A toy astronaut needs a white helmet, about as round as its visor. Take the head's centre as datum, with x to the back and z up.

The visor is a clear part of a ball, 9.2 mm in radius, that covers the front up to the plane x −3.2. It has two press pegs, 2.5 mm thick and 3 long, at y ±3.4, z 0. Their holes show through it and should pass for eyes.

The neck's flat top is at z −9.0. From it rises a press peg, 3.6 mm thick and 4 tall, on the upright axis.

A child presses a finger against the back of the head with 10 N. The neck must hold, and parts go on by thumb. It may heat to 60 °C. Make it for 100,000 a year.

The shell is a ball of 9.3 mm radius, a shade larger than the visor, cut flat at x −3.2. It is moulded in white ABS and opens forward, so the mould parts round the middle and the visor hides the hollow. The wall is about 1.1 mm at the rim.

A solid block, 5.8 mm wide, is left inside for the neck. Its hole runs right through into the hollow, about 4 mm long, with three lands that the peg crushes. The finger's 90 N·mm at the neck is shared between this hole and the foot's flat. The hole points down, across the draw, so one slide forms it.

The eyes would look odd with three lands. Their holes are therefore nearly round: eight flats, only 0.02 mm tight, in bosses 4.6 mm across.

Crest, ears and a shallow seam are decoration. The gate is at one ear.

The model, in build123d:

```python
"""Helmet. About the centre of the head."""

from math import atan2, cos, pi, radians, sin, sqrt, tan
from build123d import *

PLAN, LEFT, END = Plane.XY, Plane.XZ, Plane.YZ  # sketches in (x, y), (x, z) and (y, z)
CUT = Mode.SUBTRACT
SIDES = (1, -1)  # right (+y), left (-y)


def polar(radius, angle, centre=(0, 0)):
    return centre[0] + radius * cos(radians(angle)), centre[1] + radius * sin(radians(angle))


DRAFT = 1.0
PEG = 2.5
PEG_LENGTH = 3.0
CRUSH = 0.04
BIG_CRUSH = 0.06  # for the wider pegs, whose bosses give more
BOSS, LOBE = 4.6, 0.12  # round a peg's hole; the room between the hole's three lands
HEAD, HEAD_RADIUS, VISOR_AT, EYE = (4.0, 84.8), 9.3, -3.2, 3.4
EAR = [(-0.4, 10.5, -3.8, 2.2), (3.5, 10.2, -3.7, 1.6), (5.4, 9.0, -3.5, 0.2)]  # x, half width, foot and top, about the head's centre
NECK = 75.8
HELMET_SEAM = 2.3
SEAM_DEPTH = 0.2
NECK_PEG, NECK_GRIP = 3.6, 4.0


def outline(points, inset=0.0):
    """A face through corners (u, v) or (u, v, radius), its sides moved in by inset."""
    if sum(a[0] * b[1] - b[0] * a[1] for a, b in zip(points, points[1:] + points[:1])) < 0:
        points = points[::-1]
    corners = []
    for before, here, after in zip(points[-1:] + points[:-1], points, points[1:] + points[:1]):
        corner = Vector(here[:2])
        come, go = (corner - Vector(before[:2])).normalized(), (Vector(after[:2]) - corner).normalized()
        corner += Vector(-come.Y - go.Y, come.X + go.X) * inset / (1 + come.dot(go))
        turn = atan2(come.cross(go).Z, come.dot(go))
        reach = max(here[2] - inset * turn / abs(turn), 0.1) * abs(tan(turn / 2)) if len(here) > 2 else 0
        corners.append((corner - come * reach, come, corner + go * reach))
    edges = []
    for (start, way, end), following in zip(corners, corners[1:] + corners[:1]):
        if start != end:
            edges.append(Edge.make_tangent_arc(start, way, end))
        edges.append(Edge.make_line(end, following[0]))
    return Face(Wire(edges))


def box(u0, u1, v0, v1, radius=None):
    return [(u, v, radius) if radius else (u, v) for u, v in ((u0, v0), (u1, v0), (u1, v1), (u0, v1))]


def centred(length, width, radius=None, at=(0, 0)):
    return box(at[0] - length / 2, at[0] + length / 2, at[1] - width / 2, at[1] + width / 2, radius)


def regular(sides, across_flats, at=(0, 0), phase=0):
    return [polar(across_flats / 2 / cos(pi / sides), phase + 360 * k / sides, at) for k in range(sides)]


def drafted(sketch, start, end, draft, edge, on, mode):
    """sketch(inset), drawn out from start to end. It narrows by the draft, and its far edge is chamfered by edge."""
    if not draft and not edge:
        return extrude(on.offset(start) * sketch(0), end - start, dir=on.z_dir, mode=mode)
    way, shoulder = (1 if end > start else -1), abs(end - start) - abs(edge)
    lean = shoulder * tan(radians(draft))
    levels = [(start, 0), (start + way * shoulder, lean)] + [(end, lean + edge)] * bool(edge)
    return loft([on.offset(height) * sketch(inset) for height, inset in levels], ruled=True, mode=mode)


def slab(points, start, end, draft=0.0, edge=0.0, on=PLAN, mode=Mode.ADD, inset=0.0):
    return drafted(lambda more: outline(points, inset + more), start, end, draft, edge, on, mode)


def post(at, d, start, end, draft=0.0, edge=0.0, on=PLAN, mode=Mode.ADD):
    return drafted(lambda inset: Face(Wire.make_circle(d / 2 - inset, Plane(at))), start, end, draft, edge, on, mode)


def crush_bore(at, d):
    """Three narrow lands, which a round peg of size d crushes: the lobes between them give, so a thumb presses it home."""
    tight = d - (BIG_CRUSH if d > PEG else CRUSH)
    return [(*corner, tight / 2 - LOBE) for corner in regular(3, tight, at, 15)]


def peg_hole(at, d, mouth, floor, on=PLAN, draft=0.0):
    """The tight hole for a peg of size d, with a lead-in at its mouth."""
    slab(crush_bore(at, d), mouth, floor, draft, on=on, mode=CUT)
    post(at, d + 0.4, mouth, mouth + (0.3 if floor > mouth else -0.3), 45, on=on, mode=CUT)


neck_top = NECK + NECK_GRIP - HEAD[1]
with BuildPart() as room:
    revolve(outline([(VISOR_AT, 0), (VISOR_AT, 7.6), (7.9, 7.4, 7.2), (7.9, 0)]), Axis.X)
    for side in SIDES:
        post((side * EYE, 0), BOSS, VISOR_AT, HEAD_RADIUS, -DRAFT, on=END, mode=CUT)
    slab(box(-2.9, 2.9, -12, neck_top), VISOR_AT + 0.3, HEAD_RADIUS, -DRAFT, on=END, mode=CUT)  # leaves a boss for the neck
with BuildPart() as helmet:
    Sphere(HEAD_RADIUS, rotation=(0, -90, 0))
    seam = sqrt(HEAD_RADIUS ** 2 - HELMET_SEAM ** 2) - SEAM_DEPTH
    revolve(outline([(HELMET_SEAM, seam), (HELMET_SEAM + 2, seam - 0.05), (HELMET_SEAM + 2, HEAD_RADIUS), (HELMET_SEAM, HEAD_RADIUS)]), Axis.X, mode=CUT)
    crest = LEFT * outline([(8.6, -2.9), (HEAD_RADIUS + 0.35, -1.9), (HEAD_RADIUS + 0.35, 1.9), (8.6, 2.9)])
    add(Rot(90, 0, 0) * Solid.revolve(Rot(0, 0, -25) * crest, 145, Axis.Z))
    for side in SIDES:
        loft([END.offset(x) * outline(box(side * 5.2, side * ear, low, high, 0.8)) for x, ear, low, high in EAR], ruled=True)
        for z in (0.4, -2.0):
            post((side * 9.5, z), 1.7, -0.4, -1.0, edge=0.3, on=END)
    slab(centred(24, 24), VISOR_AT, -12, on=END, mode=CUT)
    slab(centred(24, 24), NECK - HEAD[1], -12, mode=CUT)
    add(room.part, mode=CUT)
    for side in SIDES:  # the holes show through the visor as eyes, so they are nearly round: eight flats, with half the crush
        slab(regular(8, PEG - CRUSH / 2, (side * EYE, 0), 180 / 8), VISOR_AT, VISOR_AT + PEG_LENGTH + 0.2, on=END, mode=CUT)
        post((side * EYE, 0), PEG + 0.4, VISOR_AT, VISOR_AT + 0.3, 45, on=END, mode=CUT)
        post((side * EYE, 0), 2.3, VISOR_AT + PEG_LENGTH, 5.6, DRAFT, on=END, mode=CUT)
    peg_hole((0, 0), NECK_PEG, NECK - HEAD[1], neck_top + 0.3)

result = helmet.part
```
